A ball nut has to drive a lift saddle. The piece between them is yours.

Datum: the screw's axis, with x upward. The saddle's flat underside lies 26 mm in front of the axis. It takes M6 screws at x = -18 and 3, y = ±24.5, and 4 mm pins at x = -7.5, y = ±24.5; x = 0 is the saddle's middle. It brings grease at x = 14, y = 24.5. The nut's barrel is 40 mm. Its flange, 62 mm across with flats front and back 48 mm apart, lies on your upper end at x = 28, with six M6 screws on a 51 mm circle at 0 and ±45° from the y axis on both sides. It takes grease through that face at y = 24.5, 8 mm in front of the axis.

The piece runs in a channel 68 mm wide whose floor is 26 mm behind the axis. In front of the axis, guide blocks on both sides leave 64 mm between them. The screw may lie 0.2 mm off its nominal line and must not be forced. Peak thrust is 3.9 kN. Make 30 a year.

The job is to pass thrust without bending the screw. A block of 6061, 56 x 62 x 50 mm, is milled and bored. It clears the guide blocks by 1 mm a side, the channel's walls by 3 mm and its floor by 2 mm.

The bore is 40.5 mm for a 40 mm barrel. The nut can settle about 0.25 mm either way and is tightened where the screw puts it. Friction under the flange then holds it. The load hangs on six M6 screws, 3.9 kN / 6 = 650 N each at the peak, in threads 15 mm deep.

Toward the saddle there are four M6 threads and two 4 mm dowels, which fix its place along the lift. Two 3 mm drillings meet inside: one comes down from the saddle's grease port, the other leads out under the nut's flange. No pipe runs in the channel.

CAD program (FreeCAD, mm):

```python
"""Lift nut housing.

x runs up the lift from the saddle's middle, and z to the front, toward the saddle. The screw's axis lies at y = 0, z = 38.
"""

import math
import FreeCAD as App
import Part
from FreeCAD import Vector

PITCH = {6: 1}
TAP_DRILL = {6: 5}
LEAD_IN = 0.5
SMALL_DOWEL = 4
SMALL_DOWEL_LENGTH = 12
GREASE_PORT = 3
GUIDE_HEIGHT = 30
RAIL_SEAT = 34
SCREW_Z = 38
NUT_PORT_X = 14
NUT_PORT_Z = 46
NUT_FLOAT = 0.5
HOUSING_LENGTH, HOUSING_HALF, HOUSING_BOTTOM, HOUSING_SCREWS_X, HOUSING_SCREW_Y = 56, 31, 14, (-18, 3), 24.5
HOUSING_DOWEL_X = -7.5
NUT = 40
NUT_CIRCLE = 51
SEAT = RAIL_SEAT + GUIDE_HEIGHT
DOWN = Vector(0, 0, -1)
LEFT = Vector(-1, 0, 0)


def turned(profile, way, point):
    """A hole's solid; the profile gives its radius and depth, from the mouth down."""
    pieces = []
    for (r1, z1), (r2, z2) in zip(profile, profile[1:]):
        if z2 == z1:
            continue
        start = point + way * z1
        if r1 == r2:
            pieces.append(Part.makeCylinder(r1, z2 - z1, start, way))
        else:
            pieces.append(Part.makeCone(r1, r2, z2 - z1, start, way))
    return pieces[0].multiFuse(pieces[1:]) if len(pieces) > 1 else pieces[0]


def tapped(size, way, depth, points):
    r, core = size / 2, TAP_DRILL[size] / 2
    end = depth + 3 * PITCH[size]
    profile = [(r, 0), (r, depth), (core, depth), (core, end), (0, end + 0.6 * core)]
    return [turned(profile, way, point) for point in points]


def drilled(d, way, depth, points):
    """Blind; it ends in the drill's point."""
    r = d / 2
    return [turned([(r, 0), (r, depth), (0, depth + 0.6 * r)], way, point) for point in points]


def reamed(d, way, depth, points):
    r, core = d / 2, (d - 0.2) / 2
    profile = [(r + LEAD_IN, 0), (r, LEAD_IN), (r, depth), (core, depth), (0, depth + 0.6 * core)]
    return [turned(profile, way, point) for point in points]


def bored(d, way, depth, points):
    r = d / 2
    return [turned([(r + LEAD_IN, 0), (r, LEAD_IN), (r, depth)], way, point) for point in points]


def nut_screws():
    """Across the screw's axis."""
    return [(NUT_CIRCLE / 2 * math.cos(math.radians(a)), NUT_CIRCLE / 2 * math.sin(math.radians(a))) for a in (-45, 0, 45, 135, 180, 225)]


def nut_housing():
    """The nut floats in its bore: it finds the screw's line, and is tightened there once the saddle is on. Two drillings bring its grease."""
    half, port_y = HOUSING_LENGTH / 2, HOUSING_SCREW_Y
    sides = (-HOUSING_SCREW_Y, HOUSING_SCREW_Y)
    housing = Part.makeBox(HOUSING_LENGTH, 2 * HOUSING_HALF, SEAT - HOUSING_BOTTOM, Vector(-half, -HOUSING_HALF, HOUSING_BOTTOM))

    nut = bored(NUT + NUT_FLOAT, LEFT, HOUSING_LENGTH, [Vector(half, 0, SCREW_Z)])
    grease_in = drilled(GREASE_PORT, DOWN, SEAT - NUT_PORT_Z + 2, [Vector(NUT_PORT_X, port_y, SEAT)])
    grease_out = drilled(GREASE_PORT, LEFT, half - NUT_PORT_X, [Vector(half, port_y, NUT_PORT_Z)])
    flange = tapped(6, LEFT, 15, [Vector(half, y, SCREW_Z + z) for y, z in nut_screws()])
    saddle = tapped(6, DOWN, 12.5, [Vector(x, y, SEAT) for x in HOUSING_SCREWS_X for y in sides])
    dowels = reamed(SMALL_DOWEL, DOWN, SMALL_DOWEL_LENGTH / 2, [Vector(HOUSING_DOWEL_X, y, SEAT) for y in sides])

    for hole in nut + grease_in + grease_out + flange + saddle + dowels:
        housing = housing.cut(hole)
    return housing


result = nut_housing()
Part.show(result)
```
